A drone's landing legs are one bent bow under the belly. Design the plate inside the hull that its four screws pull on; it ties them to two plywood keels.

Take the bow's centre as datum, x across and y fore and aft.

- Screws: M5 from below, at x ±30, y ±22. They pass 30 mm spacers that stand against the plate's underside, and reach 7.6 mm past that face.
- Keels: 6 mm thick, centred at x ±50. Each has a slot 70.2 mm long in y and 6.55 mm high.

The feet stand 83 mm ahead of the bow's centre. A 3 g landing puts 750 N on them, so the plate sees 62 N m in pitch as well as the push. The nuts couldn't be reached once the hull is shut. It must stand damp for years. One per aircraft, 60 a year.

Since nobody can hold a nut in there, the plate itself is threaded. That rules out plywood, and I cut it from 6.35 mm 6061-T6, which fills the keel slots with 0.2 mm of play. The M5 thread is 6.35 mm long, more than its diameter. The pitching moment pulls each rear screw with about 62 / 0.044 / 2 = 700 N, less its share of the push.

The body is 94 mm wide and just fits between the keels. Tabs 70 mm long pass right through them, 106 mm over both. Each keel takes 31 N m over that length, which presses its 6 mm of wood with about 6 MPa at the slot's ends.

A 42 × 60 mm opening lightens the middle and leaves 6.5 mm beside each thread. The outline is laser cut. The thread holes are drilled to 4.2 mm and tapped, and the plate is anodised against the damp.

The model, in CadQuery:

```python
"""Gear plate. Aluminium: its tabs hand the legs' pitching moment to the keels.

y runs aft from the fuselage's nose, so the bow's centre lies at y = 330; z = 0 is the plate's underside."""

import cadquery as cq

THICK_PLY = 6
KEEL_X = 50
GEAR_T = 6.35
GEAR_Y = 330
GEAR_BOLTS = (60, 44)
GEAR_PLATE_LENGTH = 80
GEAR_TAB = 70
INSIDE_KEELS, OVER_KEELS = 2 * KEEL_X - THICK_PLY, 2 * KEEL_X + THICK_PLY


def rounded_plate(width, length, radius):
    return (
        cq.Workplane("XY", origin=(0, GEAR_Y, 0))
        .box(width, length, GEAR_T, centered=(True, True, False))
        .edges("|Z")
        .fillet(radius)
    )


plate = (
    rounded_plate(INSIDE_KEELS, GEAR_PLATE_LENGTH, 2)
    .union(rounded_plate(OVER_KEELS, GEAR_TAB, 1))
    .cut(rounded_plate(42, GEAR_PLATE_LENGTH - 20, 10))
    .rarray(*GEAR_BOLTS, 2, 2)
    .circle(2.5)  # M5
    .cutThruAll()
)

result = plate
```
